A double-acting gripper cylinder needs a piston that drives a central rod at up to 8 bar and also carries the targets for magnetic position switches. From the cylinder's floor as datum, the 45 mm bore is 14.5 mm long up to the cover's stop face, its last 1.75 mm flared as a lead-in for a seal, and the stroke is 9 mm; the 11.94 mm rod, well guided elsewhere, reaches 2 mm into the piston's front face and has an M5 thread and a 1.5 mm pin at radius 4.25 mm that stands 1.3 mm out of its end. Switches lie outside the bore at ±43° from that pin, the cover has a central recess 10 mm across and 3.5 mm deep, and 600 pistons are needed a year.

Room and stroke leave 14.5 − 9 = 5.5 mm for the piston. I turn it from 7075 aluminium and anodise it.

The rod does the guiding, so the rim is 44.6 mm across and runs 0.2 mm clear. Only a 41 × 2 mm O-ring touches the bore. Its groove is 41.5 mm across, which squeezes the cord by (2 − 1.75) / 2 = 12.5%. With the piston against the cover, the ring's middle lies at most 9 + 5.5 / 2 + (2.65 − 2) / 2 = 12.1 mm from the floor, so it still seals in the straight bore, which ends at 14.5 − 1.75 = 12.75 mm.

A raised boss 0.4 mm high on each face takes the stop and lets air spread under the piston at once. A 12 mm seat, 2 mm deep, centres it on the rod. An M5 screw on a bonded washer clamps and seals it, with its head in the cover's recess.

The pin enters a 1.6 mm hole and keeps two 5 × 3 mm magnets at ±43°, facing the switches. They sit at radius 16.5 mm, leaving 1.7 mm to the ring groove.

The model, in build123d:

```python
"""Piston.

z = 0 is its front stop face, which lies on the cylinder's floor at one end of the stroke and 9 mm above it at the other.
+z runs toward the cover, and +x toward the rod's pin.
"""

import math
from build123d import *

PISTON_STROKE = 9
LEAD_IN = 0.3  # chamfer of small edges, bores and pins
DRILL_POINT = 118
HOUSING_H = 40
BORE_FLOOR = 24.5  # the cylinder's floor, measured like HOUSING_H from the housing's front
ROD_D = 12
GROOVE_ANGLES = (-43, 43)
SPIGOT_H = 1
PISTON_D = 44.6  # carried by the rod, it runs clear of the bore: only its ring touches
PISTON_Z = BORE_FLOOR + PISTON_STROKE
PISTON_H = HOUSING_H - SPIGOT_H - PISTON_Z
PISTON_EDGE = 0.3
STOP_D, STOP_H = 20, 0.4  # a boss on each face lets the air under the piston
RING_GROOVE_D, RING_GROOVE_W = 41.5, 2.65
ROD_SEAT = 2
PISTON_HOLE_D = 5.3
WASHER_SEAT_D, WASHER_SEAT = 10, 0.7
PIN_R = 4.25
PIN_HOLE_D, PIN_HOLE_DEPTH = 1.6, 1.5
MAGNET, MAGNET_R, MAGNET_PLAY = (5, 3), 16.5, 0.1


def polar(radius, angle):
    return radius * math.cos(math.radians(angle)), radius * math.sin(math.radians(angle))


def tan(angle):
    return math.tan(math.radians(angle))


def point_length(d):
    return d / 2 / tan(DRILL_POINT / 2)


def bored(*steps, mouth=0.0, point=False):
    """What a hole takes away, along +z from its mouth; steps are (diameter, depth)."""
    first = steps[0][0] / 2
    outline, top = [(0, 0), (first + mouth, 0)], mouth
    for d, depth in steps:
        outline += [(d / 2, top), (d / 2, depth)]
        top = depth
    outline.append((0, top + point * point_length(steps[-1][0])))
    section = Wire.make_polygon([(r, 0, z) for r, z in dict.fromkeys(outline)])
    return Solid.revolve(Face(section), 360, Axis.Z)


def from_rear(radius, angle, z):
    """Mouth of a hole that runs from the rear toward the front face, along -z."""
    return Pos(*polar(radius, angle), z) * Rot(180, 0, 0)


with BuildPart() as piston:
    with BuildSketch(Plane.XZ) as section:
        with Locations((0, PISTON_H / 2)):
            Rectangle(PISTON_D / 2, PISTON_H - 2 * STOP_H, align=(Align.MIN, Align.CENTER))
        chamfer(section.vertices().group_by(Axis.X)[-1], PISTON_EDGE)
        Polygon((0, 0), (STOP_D / 2, 0), (STOP_D / 2 + STOP_H, STOP_H), (STOP_D / 2 + STOP_H, PISTON_H - STOP_H), (STOP_D / 2, PISTON_H), (0, PISTON_H), align=None)
        with Locations((RING_GROOVE_D / 2, PISTON_H / 2)):
            Rectangle(PISTON_D, RING_GROOVE_W, align=(Align.MIN, Align.CENTER), mode=Mode.SUBTRACT)
    revolve(axis=Axis.Z)
    add(bored((ROD_D, ROD_SEAT), (PISTON_HOLE_D, PISTON_H), mouth=LEAD_IN), mode=Mode.SUBTRACT)
    with Locations(from_rear(0, 0, PISTON_H)):
        add(bored((WASHER_SEAT_D, WASHER_SEAT), mouth=LEAD_IN), mode=Mode.SUBTRACT)
    with Locations((PIN_R, 0, ROD_SEAT)):
        add(bored((PIN_HOLE_D, PIN_HOLE_DEPTH), point=True), mode=Mode.SUBTRACT)
    with Locations(*[(*polar(MAGNET_R, a), STOP_H) for a in GROOVE_ANGLES]):
        add(bored((MAGNET[0] + MAGNET_PLAY, MAGNET[1] + MAGNET_PLAY), mouth=LEAD_IN), mode=Mode.SUBTRACT)

result = piston.part
```
